Two M4 × 12 cap screws clamp a slotted aluminium tongue to a rail, and we need one common washer for the pair. The screws stand 9.5 mm apart, and their heads are 7 mm across. The tongue is 20 mm wide and 5 mm thick and yields at 240 MPa. Its two slots are 4.5 mm wide and run lengthwise, one under each screw.

At 2.5 Nm each screw pulls with about 3.1 kN. The washer must spread that over the tongue, and slide along it whenever a setter moves the holder. The nut's thread starts 0.7 mm below the tongue, and at least 4 mm of screw has to stay in it. The tool works beside a moulding machine, in damp air. We use 480 a year.

Without a washer, a 7 mm head over a 4.5 mm slot bears on only about 9 mm². At 3.1 kN that is some 336 MPa, and the aluminium would yield.

A strip 20 by 9 mm covers the tongue's full width and rests on the 11 mm of metal beside and between the slots. Both screws together then press with 6250/(11 · 9) = 63 MPa.

I choose 304 stainless sheet, which is hard enough for the heads to turn on and needs no coating in damp air. At 2 mm thick it leaves 12 − 5 − 2 − 0.7 = 4.3 mm of screw in the nut. The holes are 4.5 mm, at the screws' own pitch. Laser cutting gives the whole shape, and tumbling takes off the edges that would scratch the tongue as the strip slides.

CAD program (build123d, mm):

```python
"""Washer strip."""

from build123d import *

M4_CLEAR = 4.5
SHEET_CORNER = 1
SLOT_PITCH = 9.5
STRIP_L, STRIP_W, STRIP_T = 20, 9, 2
DOUBLE_HOLES = [(-SLOT_PITCH / 2, 0), (SLOT_PITCH / 2, 0)]

with BuildPart() as part:
    with BuildSketch():
        RectangleRounded(STRIP_L, STRIP_W, SHEET_CORNER)
        with Locations(*DOUBLE_HOLES):
            Circle(M4_CLEAR / 2, mode=Mode.SUBTRACT)
    extrude(amount=STRIP_T)

result = part.part
```
